This compound gear is the first reduction after the motor in the small gearboxes of a cleaning robot. One gearbox drives each wheel and one a side brush.

Heights are from the motor's mounting face.
- It turns on a fixed 2 mm steel pin.
- Driven by an acetal pinion, 16 mm away: module 0.5, 12 teeth, profile shift +0.3, from 2.3 to 7.5 mm.
- Drives an acetal gear, 18 mm away on the other side: module 0.6, 48 teeth, shift −0.3, from 6 to 10 mm.
- The case has thrust faces, 5 mm across, at 2.4 and 10.5 mm.
- Worst load: 0.07 N m, when a wheel stalls at 1 N m.
- Up to about 2,100 rpm; greased, closed case.
- It should run quietly.
- Need: 180,000 a year.

Both neighbours are acetal, and acetal wears against itself, so this gear is nylon (PA6). At 180,000 a year it is injection moulded, with both sets of teeth in one piece.

The centre distances settle the teeth: 52 of module 0.5 for the wheel and 12 of module 0.6 for the pinion, shifted −0.3 and +0.3 to suit their mates. The shift also thickens the small pinion's roots.

The wheel is 3 mm wide, from 2.5 to 5.5 mm, which leaves 0.5 mm under the next gear. The pinion runs on to 10.3 mm and covers its mate's full 4 mm. At stall its teeth carry 0.07/0.0036 = 19 N, or 19/(4 × 0.6 × 0.3) = 26 MPa, which nylon bears.

A 1 mm recess thins the web to 2 mm, equal to the wall between pinion root and bore, so the gear shrinks evenly and stays round. The bore is 2.1 mm, and 0.3 mm of end play remains.

The model, in CadQuery:

```python
"""First gear."""

import math
import cadquery as cq

DRAFT = 1
SHIFT = 0.3  # plus on pinions, minus on wheels
FIRST_WHEEL = (0.5, 52)
FIRST_PINION = (0.6, 12)
LAYERS = [(2.5, 5.5), (6, 10), (10.5, 15.5)]  # the three meshes, from the motor's face
GEAR_PIN = 2


def polar(r, angle):
    return r * math.cos(math.radians(angle)), r * math.sin(math.radians(angle))


def teeth(gear, shift, bottom, top):
    """Involute teeth, 20 degrees. A pinion has a tooth toward +x, a wheel a gap toward -x."""
    module, count = gear
    pitch, pressure = module * count / 2, math.radians(20)
    base, root, tip = pitch * math.cos(pressure), pitch - module * (1.25 - shift), pitch + module * (1 + shift)
    thick = module * (math.pi / 2 + 2 * shift * math.tan(pressure) - 0.1)
    start = max(base, root)

    def flank(r, middle, way):
        slope = math.acos(min(base / r, 1))
        half = thick / 2 / pitch + math.tan(pressure) - pressure - math.tan(slope) + slope
        return polar(r, middle + way * math.degrees(half))

    first = 0 if shift > 0 else 180 + 180 / count
    outline = cq.Workplane("XY", origin=(0, 0, bottom)).moveTo(*flank(start, first, -1))
    for k in range(count):
        middle, following = first + 360 * k / count, first + 360 * (k + 1) / count
        rise, fall = ([flank(r, middle, way) for r in (start, (start + tip) / 2, tip)] for way in (-1, 1))
        outline = outline.threePointArc(rise[1], rise[2]).lineTo(*fall[2]).threePointArc(fall[1], fall[0])
        if root < base:
            outline = outline.lineTo(*flank(root, middle, 1)).lineTo(*flank(root, following, -1))
        if k < count - 1:
            outline = outline.lineTo(*flank(start, following, -1))
    return outline.close().extrude(top - bottom)


wheel_bottom, wheel_top = LAYERS[0]
wheel = teeth(FIRST_WHEEL, -SHIFT, wheel_bottom, wheel_top)
pinion = teeth(FIRST_PINION, SHIFT, wheel_top, LAYERS[1][1] + 0.3)

# ring-shaped pocket, 1 deep, with drafted walls
slant = math.tan(math.radians(DRAFT))
pocket = (
    cq.Workplane("XZ")
    .polyline([
        (9 / 2, wheel_top),
        (20 / 2, wheel_top),
        (20 / 2 - slant, wheel_top - 1),
        (9 / 2 + slant, wheel_top - 1),
    ])
    .close()
    .revolve(360, (0, 0), (0, 1))
)

gear = (
    wheel.union(pinion)
    .cut(pocket)
    .faces(">Z")
    .workplane(origin=(0, 0, 0))
    .hole(GEAR_PIN + 0.1)
)

# lead-in for the pin
result = (
    gear.faces("<Z")
    .edges(cq.selectors.NearestToPointSelector((0, 0, wheel_bottom)))
    .chamfer(0.3)
)
```
